- One of two upright supports that hold a forklift's steered drive unit in its chassis.
- Datum: x from the fork carriage's face, y from the truck's centre, z from the floor.
- It stands on a steel shelf with its top at z 194 and its inner edge at y 205, between a bulkhead face at x 568 and the rear apron's inner face at x 947. The apron's rim is at z 256.
- The drive unit's deck plate lies on top, underside at z 340, with M10 screws at x 610, 740 and 870, all at y 215.
- A plastic rear cover has its inner face at x 938 from z 258 up. Its M6 screw enters at y 215, z 300.
- The wheel pushes the deck upward with up to 10 kN, shared by both supports.
- Indoor, dusty.
- 400 a year.

The wheel tries to lift the deck off this support, so the M10 threads and the welds below carry the load. I use 20 mm S235 plate, laser-cut and tapped, then welded to shelf and bulkhead and painted with the chassis.

Twenty millimetres leaves 5 mm of steel on each side of an M10 thread, which runs 20 mm deep from the top edge. A long slot, 74 mm high, takes out about 2.8 kg. The band above it is 47 mm deep, so the drilled holes still end in solid metal. The middle hole leaves the band a section modulus of about 4,350 mm³. With 5 kN there, and the ends of the 254 mm opening held, it sees 5,000 x 254 / 8 / 4,350 = 36 MPa.

The rear edge steps forward from the apron to x 937.9. That makes a flat seat for the cover with 0.1 mm to spare, and the M6 thread enters it 15 mm deep.

The part in build123d (millimetres):

```python
"""Drive bearer."""

from build123d import *

WALL = 8
MID_X = 560
REAR_X = 955
BAY_X = MID_X + WALL
SHELF_Z, SHELF_T, BEARER_Y, BEARER_T = 182, 12, 205, 20
GEARBOX_TOP, GEAR_W, GEAR_LAND, SLEW_H = 290, 22, 3, 28
REGISTER = 3
SLEW_Z = GEARBOX_TOP + GEAR_W + GEAR_LAND
SLEW_TOP = SLEW_Z + SLEW_H
DRIVE_PLATE_Z = SLEW_TOP - REGISTER
DRIVE_PLATE_SCREWS = [(x, BEARER_Y + BEARER_T / 2) for x in (610, 740, 870)]
COVER_T = 3
FORMED = 0.1  # room on the seats of formed covers, which their screws take up
HOOD_Z0 = 258
HOOD_X = 941
HOOD_BEND_Z = 340
HOOD_SCREW_Y = BEARER_Y + BEARER_T / 2
HOOD_SCREW_Z = 300
PITCH = {3: 0.5, 4: 0.7, 5: 0.8, 6: 1, 8: 1.25, 10: 1.5, 12: 1.75, 16: 2, 20: 1.5}  # coarse, but for M20, whose pitch here is fine
WAYS = {"+x": (1, 0, 0), "-x": (-1, 0, 0), "+y": (0, 1, 0), "-y": (0, -1, 0), "+z": (0, 0, 1), "-z": (0, 0, -1)}
CUT = Mode.SUBTRACT


def side(y):
    """Sketch plane (x, z); extrudes toward -y."""
    return Plane.XZ.offset(-y)


def profile(plane, points):
    """A closed outline; a third number rounds that corner."""
    with BuildSketch(plane) as sketch:
        Polygon(*[p[:2] for p in points], align=None)
        for p in points:
            if len(p) > 2 and p[2]:
                fillet(sketch.vertices().sort_by_distance((p[0], p[1], 0))[0], p[2])
    return sketch.sketch


def spots(way, level, points):
    """Places on the face at that level, each with its z pointing out of the face."""
    k = "xyz".index(way[1])
    x_dir = (0, 1, 0) if k == 0 else (1, 0, 0)
    return [Location(Plane((*p[:k], level, *p[k:2]), x_dir, WAYS[way])) for p in points]


def drill(places, d, depth):
    with Locations(*places):
        Cylinder(d / 2, depth, align=(Align.CENTER, Align.CENTER, Align.MAX), mode=CUT)


def tap(places, d, depth, pitch=None):
    """A blind thread, with three pitches of core hole under it."""
    pitch = pitch or PITCH[d]
    drill(places, d, depth)
    drill(places, round(d - pitch, 1), depth + 3 * pitch)


def slots(plane, ends, width):
    with BuildSketch(plane) as sketch:
        for a, b in ends:
            SlotCenterPoint(((a[0] + b[0]) / 2, (a[1] + b[1]) / 2), b, width)
    return sketch.sketch


z0, seat = SHELF_Z + SHELF_T, HOOD_X - COVER_T - FORMED
with BuildPart() as part:
    extrude(profile(side(BEARER_Y + BEARER_T), [(BAY_X, z0), (REAR_X - WALL, z0), (REAR_X - WALL, HOOD_Z0 - FORMED), (seat, HOOD_Z0 - FORMED), (seat, HOOD_BEND_Z - 5), (seat - 8, DRIVE_PLATE_Z),
                                                (BAY_X, DRIVE_PLATE_Z)]), BEARER_T)
    extrude(slots(side(BEARER_Y + BEARER_T), [((665, 256), (845, 256))], 74), BEARER_T, mode=CUT)
    tap(spots("+z", DRIVE_PLATE_Z, DRIVE_PLATE_SCREWS), 10, 20)
    tap(spots("+x", seat, [(HOOD_SCREW_Y, HOOD_SCREW_Z)]), 6, 15)

result = part.part
```
